Design the hub that carries the tyre of a robot vacuum's drive wheel; we need 200,000 a year. Take the wheel's mid-plane as zero, plus toward the gearbox. The soft tyre is moulded round the hub, 70 mm across and 18 wide, with the bottom of its tread at 66 mm, and it wants 3 mm of rubber there. The steel axle has a 3.5 mm square, its corners rounded to 4.7 mm across, from −2.9 to +6, and beyond it an M3 thread that ends at −8, whose lock nut is 5.5 across flats and 4 high. The nut's pull must pass through the hub into the inner ring of a ball bearing at +5.8, with a 5 mm bore and a ring 6.9 across. The bearing sits in a fixed boss, 15 mm across, that begins at +4.6 with an opening 8.35 mm wide, and ends at the gearbox's wall at +10. The wheel carries 17 N and up to 0.5 N m. It runs through hair and wet dust, which must stay out of the bearing.

Torque goes in through the square, so I check that first: 0.5 N m over 8.7 mm of engaged length presses the flats with about 18 MPa at their edges, as the axle's corners are rounded, and more at mid-width, where the drafted hole is tightest. ABS should stand that as a peak, and it moulds well as an insert for the tyre.

The mould parts through a 2 mm web at mid-width, so the rim, 60 mm across and 2 thick, drafts both ways. The square hole is 3.55 at the middle and opens toward both ends.

On the gearbox side the nose narrows to 6.8 mm, so that it presses only on the bearing's inner ring. Round it stands a collar with an inner radius of 8.6, which overlaps the fixed boss by 3.9 mm and makes hair take a detour. It doesn't keep wet dust out, as the gap between collar and boss is about 1.25 mm. I therefore ask the gearbox's designer for a 685-2RS bearing, 5 x 11 x 5 mm, whose rubber seals rub on its inner ring and keep the wet dust out. The hub's nose is narrower than that ring, so it stays clear of the seal.

On the other side the nut's seat lies at −3.5, so nut and thread stay within the rim. Six 1.5 mm ribs stiffen the web. They start at a radius of 6.8, which leaves room for a nut driver.

The part in CadQuery (millimetres):

```python
"""Wheel hub."""

from math import hypot, radians, tan
import cadquery as cq

THIN = 2.0
DRAFT = 1.0
TALL_DRAFT = 0.6
COVE = 1.0
ROOT = 0.5
PLAY = 0.2
SIDES = (-1, 1)
AXLE_SQUARE = 3.5
AXLE_NUT_LEVEL = -13.5
AXLE_BEARING_LEVEL = -4.2
COLLAR_D = 6.6
HUB_LEVEL = -6
WHEEL_W = 18
WHEEL_Y = 108
HUB_R = 30
ARM_Y = 118


def lean(height, angle=TALL_DRAFT):
    return height * tan(radians(angle))


half, root = WHEEL_W / 2, HUB_LEVEL + ARM_Y - WHEEL_Y
nut = AXLE_NUT_LEVEL + ARM_Y - WHEEL_Y
bearing = AXLE_BEARING_LEVEL + ARM_Y - WHEEL_Y
flare = lean(half, DRAFT)
ring_top = half - 0.5
ring_lean = lean(ring_top - 1, DRAFT)

# Rim, web, axle bosses and ring as one section of (radius, height)
hub = (
    cq.Workplane("XZ")
    .polyline([
        (0, nut),
        (4.3 - lean(-1 - nut, DRAFT), nut),
        (4.3, -1),
        (HUB_R - THIN, -1),
        (HUB_R - THIN + flare, -half),
        (HUB_R - flare, -half),
        (HUB_R, 0),
        (HUB_R - flare, half),
        (HUB_R - THIN + flare, half),
        (HUB_R - THIN, 1),
        (10.2, 1),
        (10.2 - ring_lean, ring_top),
        (8.6 + ring_lean, ring_top),
        (8.6, 1),
        (4.3, 1),
        (4.3 - lean(root - 1, DRAFT), root),
        ((COLLAR_D + 0.2) / 2, root),
        ((COLLAR_D + 0.2) / 2, bearing),
        (0, bearing),
    ])
    .close()
    .revolve(360, (0, 0, 0), (0, 1, 0))
)

# Rounds the inside corners in which walls meet the web
hub = hub.edges().filter(lambda e: abs(abs(e.Center().z) - 1) < 0.01).fillet(COVE)

# Six ribs below the web
rib_start, rib_end = 6.8, HUB_R - 1.2
rib_section = cq.Sketch().rect(rib_end - rib_start, 1.5).vertices().fillet(ROOT)
rib = (
    cq.Workplane("XY", origin=((rib_start + rib_end) / 2, 0, -1))
    .placeSketch(rib_section)
    .extrude(-(half - 3), taper=DRAFT)
)
for a in range(0, 360, 60):
    hub = hub.union(rib.rotate((0, 0, 0), (0, 0, 1), a))


def at_rim(edge):
    """The edges in which the ribs meet the rim and its cove."""
    c = edge.Center()
    return HUB_R - THIN - 0.8 < hypot(c.x, c.y) < HUB_R - THIN + 0.5 and 2 - half - 0.1 < c.z < -1


# The rounding runs on along the feet of the ribs
hub = hub.edges().filter(at_rim).fillet(ROOT)

# Square axle hole, widening toward both ends
size = AXLE_SQUARE + PLAY / 4
mouth = size + 2 * lean(half)
for side in SIDES:
    hub = hub.cut(
        cq.Workplane("XY", origin=(0, 0, side * half))
        .rect(mouth, mouth)
        .extrude(-side * half, taper=TALL_DRAFT)
    )

result = hub
```
